This frame carries the outer arm of a SCARA robot, indoors, 600 a year. Take x from the elbow axis toward the tool, heights from the flat pad round the stop pin on the underside; the belly round that pad lies at height 1. A Ø115 elbow adapter enters from below to height 31, on twelve M4 on Ø102. At x 330 a Ø56 spline nut seats at height 28, on six M4 on Ø64; its belt pulley, Ø92 over the belt, turns between heights 41.5 and 68.5. A nut plate rests at height 95 on four M5, 56 mm from that axis at 50°, 115°, 245° and 310°, and brings 9.5 kN down. Motor plates rest at x 95.3, height 45, and x 170.3, height 87, on M5 at x −10 and 20, y ±55 from each motor. A bearing housing seats at x 227, height 10. A Ø25 stop pin enters 41 mm from below at x 154 and brings 25 kN sideways at height −18. The cover's rim lies at height 64, 146 mm wide at the elbow, 138 mm at the nose. Four M4 hold the cover from below, at x 8 and 274, 8 mm in from its edge. Also on M4 sit a belly plate at height 0, which keeps the stop pin in (four), a shroud under the nose at height −8 (three), two harness brackets on the rim (four), and the arm's earth terminal at x −56, height 48, on bare metal.

So many seats at different heights in one stiff body call for a casting, and 600 a year suits sand. I use A356-T6 and paint all but the machined faces.

The frame is a tub open at the top, with a 5 mm floor, walls of about 5.5 to 7 mm and at least 1.5° of draft. A thick-walled turret 130 mm across rises to height 43 over the elbow, which leaves 12 mm of thread for the adapter's M4 screws. Motor and nut posts grow out of the side walls, so their loads go straight into the walls; the tall ones continue above the rim.

The stop pin gets a 40 mm boss tied to both walls by a cross rib, since it takes the hardest blow. At the mouth of the pin's seat that blow presses 25,000 / (25 × 41) × (4 + 6 × 18 / 41) = 162 MPa. A356 yields at 165 MPa in T6, only 2% more, and well below 162 as cast, so the heat treatment must be on the order. Sharp inside corners would tear as the casting cools and gather stress, worst at the root of this boss, so all that are cast get R3. The program rounds the feet of this boss, the spline nut's boss and the turret; a note on the casting drawing, "cast inside corners R3", covers those at the ribs, posts and walls. Around the nose a 98 mm relief is milled down to height 39 between the nut posts. It leaves 3 mm round the belt where it wraps the pulley.

CAD program (FreeCAD, mm):

```python
"""Arm frame."""

import math
import FreeCAD as App
import Part
from FreeCAD import Vector

OUTER_LENGTH = 330
PITCH = {4: 0.7, 5: 0.8}
TAP_DRILL = {4: 3.3, 5: 4.2}
CLEAR = {4: 4.5}
M4_TAP = 8
EARTH_TAP = 10
NUT_TAP = 11
POST_TAP = 12
NUT_POST_TAP = 15
LEAD_IN = 0.5
DRILL_POINT = 140
SAND_DRAFT = 1.5
CAST_FILLET = 3  # built at the feet of the round bosses; a note on the casting drawing gives it to the other cast inside corners
ZERO_SLOT, ZERO_DEPTH = (14, 4), 4  # a 4 mm gauge enters both slots of a joint only at its zero
EARTH_LAND = 12
ELBOW_GEAR = {"outer_pcd": 102, "screw": 4}
OUTER_SCREWS = 12
ELBOW_ADAPTER = {"od": 115, "flange": 8}
RIB = 6
FRAME_ZERO_X = -60
SEAM, NOSE_R, ELBOW_HALF, TAIL_X, TAIL_R = 64, 69, 73, 22, 92
BELLY_H, CHIN_H, CHIN_RAMP = 1, -7, (280, 325)
FRAME_KEEL = [(CHIN_H, 10, 11, 10), (SEAM, -13, -5, -13)]  # height, then how far side, nose and tail stand in
FRAME_ROOM = [(6, 12.5, 14, 13), (26, 6.8, 9, 7), (SEAM, 5.5, 5.5, 5.5)]
ELBOW_BRIM, TURRET_H, TURRET_R, TURRET_BORE = 23, 43, 65, 86
SHELF_Y, SHELF_END = 52, 43
ARM_EARTH_AT, ARM_EARTH_H, EARTH_BOSS_D, EARTH_BOSS_H = (-56, 0), 48, 11, 50
NOTCH_W, NOTCH_H, NOTCH_X, LUG_INSET, NOTCH_R = 13, 27, (8, 274), 8, 4.5
TAIL_PANEL, TAIL_PANEL_H, TAIL_PANEL_RISE = (128, 12), (22, 184), 1.5  # raised on frame and cover: its width and corner, its ends
SPLINE_SEAT_H, SPLINE_BOSS_D, IDLER_HOLE = 28, 80, 22
JACK_LUG_W, JACK_LUG_H = 12, 24  # a lug on that boss keeps the tension bolt's head out from under the spline pulley
BELT_ROOM_D, BELT_ROOM_H = 98, 39  # milled between the nut's posts, for the spline belt
IDLER_PAD_H, IDLER_PAD_W, IDLER_PAD_CAST, IDLER_SEAT = 10, 44, 12.5, (54, 116, 11)
LIFT_POST_H, ROLL_POST_H, MOTOR_POST_D, MOTOR_POST_X, MOTOR_POST_Y = 87, 45, 15, (-10, 20), 55
NUT_POST_H, NUT_POST_D, NUT_POST_R, NUT_POST_ANGLES = 95, 13, 56, (50, 115, 245, 310)
NUT_DOWEL_D, NUT_DOWEL_L = 8, 8  # two hollow dowels put the screw's nut on the spline nut's axis
BELLY_PLATE, BELLY_X, BELLY_SCREWS_AT = (134, 70, 8), 179, (-56, 8)
POST_X = 154
POST_SHANK_D = 25
POST_BOSS_D = 40
POST_BOSS_H = 42
POST_RIB = (12, 21)
SHROUD_H = -8
SHROUD_R = 48
SHROUD_TAIL = (-42, 28)
SHROUD_SCREWS = [(17, 39), (17, -39), (-62, 0)]
BRACKET_W = 72
BRACKET_TAB = 22
BRACKET_FOOT_Y = 61
NUT_BODY = 56
NUT_PCD = 64
HTD3, HTD5 = 3, 5  # the belts' pitches
LIFT_STAGE = (HTD5, 24, 36, 470)  # pitch, teeth of the small and the large pulley, length of the belt
ROLL_STAGE = (HTD3, 28, 90, 447)
SPLINE_STAGE = (HTD5, 18, 56, 400)
HOUSING_PITCH = (20, 100)
FLIP = App.Rotation(Vector(1, 0, 0), 180)


def tan(angle):
    return math.tan(math.radians(angle))


def polar(r, angle):
    return r * math.cos(math.radians(angle)), r * math.sin(math.radians(angle))


def circle_of(pcd, count, start=0, x=0):
    return shifted([polar(pcd / 2, start + 360 * k / count) for k in range(count)], x)


def corners_of(length, width, x=0, y=0):
    return [(x + i * length / 2, y + j * width / 2) for i, j in ((-1, -1), (1, -1), (1, 1), (-1, 1))]


def both_sides(points):
    return [(x, side * y) for x, y in points for side in (1, -1)]


def shifted(points, dx, dy=0):
    return [(x + dx, y + dy) for x, y in points]


def at(points, z, turn=App.Rotation()):
    return [App.Placement(Vector(x, y, z), turn) for x, y in points]


def turned(*profile):
    """A solid of revolution about z from (radius, z) corners."""
    points = [Vector(r, 0, z) for r, z in profile]
    face = Part.Face(Part.makePolygon(points + points[:1]))
    return face.revolve(Vector(0, 0, 0), Vector(0, 0, 1), 360)


def cut(shape, tool, places):
    return shape.cut([tool.transformed(place.toMatrix()) for place in places])


def hole(d, depth):
    return Part.makeCylinder(d / 2, depth, Vector(0, 0, -depth))


def seat(d, depth):
    """A bore with a lead-in at its mouth."""
    return turned((0, 0), (d / 2 + LEAD_IN, 0), (d / 2, -LEAD_IN), (d / 2, -depth), (0, -depth))


def drilled_depth(size, depth):
    return depth + 3 * PITCH[size]


def tapped(size, depth):
    """A blind thread, with the core hole beyond it."""
    r, floor = TAP_DRILL[size] / 2, -drilled_depth(size, depth)
    return turned((0, 0), (size / 2, 0), (size / 2, -depth), (r, -depth), (r, floor), (0, floor - r / tan(DRILL_POINT / 2)))


def cast_post(d, top, bottom):
    return Part.makeCone(d / 2 + (top - bottom) * tan(SAND_DRAFT), d / 2, top - bottom, Vector(0, 0, bottom))


def rooted_post(d, top, floor):
    """A cast post with a round corner at its foot, which runs out 0.1 under the floor so that the faces cross cleanly."""
    foot = floor - 0.1
    r = d / 2 + (top - foot) * tan(SAND_DRAFT)
    post = turned((0, 0), (r + 2 * CAST_FILLET, 0), (r + 2 * CAST_FILLET, foot), (r, foot), (d / 2, top), (0, top))
    return post.makeFillet(CAST_FILLET, [e for e in post.Edges if isinstance(e.Curve, Part.Circle) and abs(e.Curve.Radius - r) < 0.01])


def joined(*arcs):
    """A closed wire of arcs, each through three (x, y) points, with straight lines from one to the next."""
    edges = []
    for arc, following in zip(arcs, arcs[1:] + arcs[:1]):
        a, b, c = [Vector(x, y, 0) for x, y in arc]
        edges.append(Part.Arc(a, b, c).toShape())
        edges.append(Part.LineSegment(c, Vector(following[0][0], following[0][1], 0)).toShape())
    return Part.Wire(edges)


def drafted(outline, bottom, height, angle):
    """An outline drawn up from the height bottom, narrowing by the angle; outline(grow) is its wire, grown by so much."""
    foot = outline(0).translated(Vector(0, 0, bottom))
    top = outline(-height * tan(angle)).translated(Vector(0, 0, bottom + height))
    return Part.makeLoft([foot, top], True, True)


def rounded(size, x=0, y=0, grow=0):
    r = size[2] + grow
    a, b = size[0] / 2 + grow - r, size[1] / 2 + grow - r
    corners = ((0, a, b), (90, -a, b), (180, -a, -b), (270, a, -b))
    return joined(*[shifted([polar(r, start + turn) for turn in (0, 45, 90)], x + i, y + j) for start, i, j in corners])


def slot(length, width, x=0):
    """A slot along x, with this length between the centres of its ends."""
    r, right, left = width / 2, x + length / 2, x - length / 2
    return joined([(right, -r), (right + r, 0), (right, r)], [(left, r), (left - r, 0), (left, -r)])


def prism(outline, bottom, height):
    return Part.Face(outline).extrude(Vector(0, 0, height)).translated(Vector(0, 0, bottom))


def wall_boss(width, top):
    """A boss whose round end stands on the origin and whose tail runs along +x into the wall."""
    foot = width + 2 * top * tan(SAND_DRAFT)
    return drafted(lambda grow: slot(24, foot + 2 * grow, 12), 0, top, SAND_DRAFT)


def outward(x, y):
    return App.Placement(Vector(x, y, 0), App.Rotation(Vector(0, 0, 1), math.copysign(90, y)))


def spokes(r):
    """Places at this radius about the nose, in line with the nut's posts and facing out."""
    return [App.Placement(Vector(*shifted([polar(r, a)], OUTER_LENGTH)[0], 0), App.Rotation(Vector(0, 0, 1), a)) for a in NUT_POST_ANGLES]


def pitch_radius(pitch, teeth):
    return teeth * pitch / math.tau


def span(stage):
    """The centre distance at which the belt is taut."""
    pitch, small, large, length = stage
    r1, r2 = pitch_radius(pitch, small), pitch_radius(pitch, large)
    distance = length / 2
    for _ in range(20):
        lean = math.asin((r2 - r1) / distance)
        distance = (length - r1 * (math.pi - 2 * lean) - r2 * (math.pi + 2 * lean)) / (2 * math.cos(lean))
    return distance


def half_width(x):
    return ELBOW_HALF + (NOSE_R - ELBOW_HALF) * x / OUTER_LENGTH


def outer_holes(gear):
    return circle_of(gear["outer_pcd"], OUTER_SCREWS, 180 / OUTER_SCREWS)


ELBOW_POCKET_H = ELBOW_BRIM + ELBOW_ADAPTER["flange"]
LIFT_X = OUTER_LENGTH - span(LIFT_STAGE)
IDLER_X = OUTER_LENGTH - span(SPLINE_STAGE)
ROLL_X = IDLER_X - span(ROLL_STAGE)
HOUSING_SCREWS = corners_of(*HOUSING_PITCH)
MOTOR_POSTS = both_sides([(x, MOTOR_POST_Y) for x in MOTOR_POST_X])
NUT_POSTS = [polar(NUT_POST_R, angle) for angle in NUT_POST_ANGLES]
NUT_DOWELS = NUT_POSTS[::2]
NUT_HOLES = circle_of(NUT_PCD, 6, 30)
COVER_SCREWS = both_sides([(x, half_width(x) - LUG_INSET) for x in NOTCH_X])
BRACKET_TABS = [side * (BRACKET_W - BRACKET_TAB) / 2 for side in (-1, 1)]
BRACKET_FEET = both_sides([(NOTCH_X[0] + x, BRACKET_FOOT_Y) for x in BRACKET_TABS])
BELLY_SCREWS = both_sides([(x, BELLY_PLATE[1] / 2 - 8) for x in BELLY_SCREWS_AT])


def arm_plan(h, side, nose, tail):
    """The outer arm's outline, standing in by so much at the side, the nose and the tail."""
    r, reach, corner = NOSE_R - nose, TAIL_R - tail, TAIL_X - 56
    half = half_width(corner) - side
    x = TAIL_X - math.sqrt(reach**2 - half**2)
    plan = joined([(OUTER_LENGTH, -r), (OUTER_LENGTH + r, 0), (OUTER_LENGTH, r)], [(x, half), (TAIL_X - reach, 0), (x, -half)])
    return plan.translated(Vector(0, 0, h))


def egg(grow=0):
    """The outline of the shroud's flange and of its pad."""
    r1, r2, x = SHROUD_R + grow, SHROUD_TAIL[1] + grow, SHROUD_TAIL[0]
    angle = math.degrees(math.acos((r1 - r2) / x))
    (x1, y1), (x2, y2) = polar(r1, angle), polar(r2, angle)
    return joined([(x1, -y1), (r1, 0), (x1, y1)], [(x + x2, y2), (x - r2, 0), (x + x2, -y2)])


def frame_room(stock=0):
    """The hollow that makes the frame an open tub and leaves its bosses standing, with this much stock on their pads."""
    rim = SEAM + stock
    room = Part.makeLoft([arm_plan(*row) for row in FRAME_ROOM[:-1]] + [arm_plan(rim, *FRAME_ROOM[-1][1:])], True, True)
    room = room.cut(drafted(lambda grow: rounded((160, 200, 2), SHELF_END - 79, 0, grow), 0, TURRET_H, SAND_DRAFT))
    room = room.cut(rooted_post(2 * TURRET_R, TURRET_H, FRAME_ROOM[0][0])).removeSplitter()
    for side in (1, -1):
        room = room.cut(drafted(lambda grow: rounded((130, 40, 6), SHELF_END - 63, side * (SHELF_Y + 19), grow), TURRET_H - 10, 40, SAND_DRAFT))
    room = cut(room, wall_boss(NOTCH_W + 9, SEAM + 4), [outward(x, y) for x, y in COVER_SCREWS[2:]])
    room = cut(room, wall_boss(MOTOR_POST_D, ROLL_POST_H + stock), [outward(x + ROLL_X, y) for x, y in MOTOR_POSTS])
    room = cut(room, wall_boss(MOTOR_POST_D + 2, SEAM + 4), [outward(x + LIFT_X, y) for x, y in MOTOR_POSTS])
    room = cut(room, wall_boss(NUT_POST_D + 2, SEAM + 4), spokes(NUT_POST_R))
    room = cut(room, wall_boss(RIB + 2, SPLINE_SEAT_H - 4), spokes(NUT_POST_R - 24))
    room = cut(room, wall_boss(JACK_LUG_W, JACK_LUG_H), at([(OUTER_LENGTH - SPLINE_BOSS_D / 2, 0)], 0))
    room = room.cut(drafted(lambda grow: rounded((IDLER_PAD_W, 200, 1), IDLER_X, 0, grow), 0, IDLER_PAD_CAST, SAND_DRAFT))
    room = room.cut(drafted(lambda grow: rounded((POST_RIB[0], 200, 1), POST_X, 0, grow), 0, POST_RIB[1], SAND_DRAFT))
    room = cut(room, wall_boss(EARTH_BOSS_D, EARTH_BOSS_H), at([ARM_EARTH_AT], 0, App.Rotation(Vector(0, 0, 1), 180)))
    for x, d, top in ((OUTER_LENGTH, SPLINE_BOSS_D, SPLINE_SEAT_H + stock), (POST_X, POST_BOSS_D, POST_BOSS_H)):
        room = cut(room, rooted_post(d, top, FRAME_ROOM[0][0]), at([(x, 0)], 0))
    return room.removeSplitter()


def tail_panel(start, end, lean, draft, inset=0):
    """The raised panel, from the height start near the seam to its rounded end; the tail leans in by so much for each mm."""
    way, r, half = math.copysign(1, end - start), TAIL_R + TAIL_PANEL_RISE - inset, TAIL_PANEL[0] / 2 - inset
    rows = [(h, way * (h - SEAM)) for h in (start, end - way * inset)]
    corners = [(half - run * tan(draft), h) for h, run in rows]
    corners += [(-y, h) for y, h in corners[::-1]]
    points = [Vector(TAIL_X - TAIL_R / 2, y, h) for y, h in corners]
    panel = Part.Face(Part.makePolygon(points + points[:1])).extrude(Vector(-TAIL_R, 0, 0))
    ends = [e for e in panel.Edges if e.BoundBox.XLength > 1 and abs(e.CenterOfMass.z - rows[1][0]) < 0.01]
    panel = panel.makeFillet(TAIL_PANEL[1] - inset, ends)
    tail = turned((0, start), (r - rows[0][1] * lean, start), (r - (rows[1][1] + 1) * lean, rows[1][0] + way), (0, rows[1][0] + way))
    return panel.common(tail.translated(Vector(TAIL_X, 0, 0)))


def frame_outside(stock=0):
    """The frame as cast, with this much stock on its rim and pads."""
    lean, over = (SEAM - CHIN_H) * tan(SAND_DRAFT), -stock * tan(SAND_DRAFT)
    (low, *tuck), (high, *flare) = FRAME_KEEL
    frame = Part.makeLoft([arm_plan(CHIN_H, lean, lean, lean), arm_plan(SEAM + stock, over, over, over)], True, True)
    keel = [arm_plan(low, *tuck), arm_plan(high + stock, *[b + (b - a) * stock / (high - low) for a, b in zip(tuck, flare)])]
    frame = frame.common(Part.makeLoft(keel, True, True))
    # the belly, which drops to a chin under the nose
    start, end = Vector(CHIN_RAMP[0], -TAIL_R, BELLY_H), Vector(CHIN_RAMP[1], -TAIL_R, CHIN_H - 0.5)
    ramp = Part.BSplineCurve()
    ramp.interpolate(Points=[start, end], InitialTangent=Vector(1, 0, 0), FinalTangent=Vector(1, 0, -0.3))
    under = Part.makePolygon([end, Vector(-TAIL_R, -TAIL_R, CHIN_H - 0.5), Vector(-TAIL_R, -TAIL_R, BELLY_H), start])
    belly = Part.Face(Part.Wire([ramp.toShape()] + under.Edges))
    frame = frame.cut(belly.extrude(Vector(0, 2 * TAIL_R, 0)))
    frame = frame.fuse(tail_panel(SEAM + stock, TAIL_PANEL_H[0], tan(SAND_DRAFT), SAND_DRAFT)).removeSplitter()
    pad = drafted(lambda grow: rounded(BELLY_PLATE, grow=2 + grow), -BELLY_H - 1, BELLY_H + 1 + stock, 5)
    frame = frame.fuse(pad.transformed(App.Placement(Vector(BELLY_X, 0, 0), FLIP).toMatrix())).removeSplitter()
    pad = drafted(lambda grow: egg(0.6 + grow), -BELLY_H - 1, BELLY_H + 1 - SHROUD_H + stock, 3)
    return frame.fuse(pad.transformed(App.Placement(Vector(OUTER_LENGTH, 0, 0), FLIP).toMatrix())).removeSplitter()


def frame_posts(stock=0):
    """They rise above the rim, and carry the lift motor and the screw's nut."""
    return [cast_post(d, top + stock, SEAM - 1).translated(Vector(x + dx, y, 0))
            for points, dx, d, top in ((MOTOR_POSTS, LIFT_X, MOTOR_POST_D, LIFT_POST_H), (NUT_POSTS, OUTER_LENGTH, NUT_POST_D, NUT_POST_H)) for x, y in points]


NOTCH = (NOTCH_W, 2 * NOTCH_W, NOTCH_R)  # the recesses for the cover's screws
NOTCHES = [(x, y + math.copysign(NOTCH_W - NOTCH_R, y)) for x, y in COVER_SCREWS]

nose = [(OUTER_LENGTH, 0)]
frame = frame_outside().cut(frame_room())
frame = frame.fuse(frame_posts()).removeSplitter()
frame = cut(frame, seat(ELBOW_ADAPTER["od"], ELBOW_POCKET_H - BELLY_H), at([(0, 0)], BELLY_H, FLIP))
frame = cut(frame, hole(TURRET_BORE, TURRET_H), at([(0, 0)], TURRET_H))
frame = cut(frame, hole(ELBOW_GEAR["screw"], TURRET_H - ELBOW_POCKET_H), at(outer_holes(ELBOW_GEAR), TURRET_H))
frame = frame.cut(prism(slot(ZERO_SLOT[0] - ZERO_SLOT[1], ZERO_SLOT[1], FRAME_ZERO_X), 0, BELLY_H + ZERO_DEPTH))
for x, y in NOTCHES:
    frame = frame.cut(prism(rounded(NOTCH, x, y), CHIN_H, NOTCH_H - CHIN_H))
frame = cut(frame, hole(CLEAR[4], SEAM), at(COVER_SCREWS, SEAM))
earth_land = prism(slot(2 * EARTH_LAND, EARTH_LAND), 0, EARTH_BOSS_H - ARM_EARTH_H)
frame = cut(frame, earth_land, at([ARM_EARTH_AT], ARM_EARTH_H, App.Rotation(Vector(0, 0, 1), 90)))
frame = cut(frame, tapped(4, EARTH_TAP), at([ARM_EARTH_AT], ARM_EARTH_H))
frame = cut(frame, tapped(4, M4_TAP), at(BRACKET_FEET, SEAM))
frame = cut(frame, tapped(5, POST_TAP), at(shifted(MOTOR_POSTS, ROLL_X), ROLL_POST_H) + at(shifted(MOTOR_POSTS, LIFT_X), LIFT_POST_H))
frame = cut(frame, tapped(5, NUT_POST_TAP), at(shifted(NUT_POSTS, OUTER_LENGTH), NUT_POST_H))
frame = cut(frame, seat(NUT_DOWEL_D, NUT_DOWEL_L / 2), at(shifted(NUT_DOWELS, OUTER_LENGTH), NUT_POST_H))
frame = cut(frame, hole(BELT_ROOM_D, NUT_POST_H - BELT_ROOM_H), at(nose, NUT_POST_H))
frame = cut(frame, seat(NUT_BODY, SPLINE_SEAT_H - SHROUD_H), at(nose, SPLINE_SEAT_H))
frame = cut(frame, tapped(4, NUT_TAP), at(shifted(NUT_HOLES, OUTER_LENGTH), SPLINE_SEAT_H))
frame = cut(frame, tapped(4, M4_TAP), at(shifted(SHROUD_SCREWS, OUTER_LENGTH), SHROUD_H, FLIP))
frame = frame.cut(prism(rounded(IDLER_SEAT, IDLER_X), IDLER_PAD_H, SEAM))
frame = cut(frame, hole(IDLER_HOLE, IDLER_PAD_H), at([(IDLER_X, 0)], IDLER_PAD_H))
frame = cut(frame, hole(5, IDLER_PAD_H), at(shifted(HOUSING_SCREWS, IDLER_X), IDLER_PAD_H))
frame = cut(frame, hole(4, IDLER_PAD_H), at(shifted(BELLY_SCREWS, BELLY_X), IDLER_PAD_H))
frame = cut(frame, seat(POST_SHANK_D, POST_BOSS_H), at([(POST_X, 0)], 0, FLIP))

result = frame.removeSplitter()
Part.show(result)
```
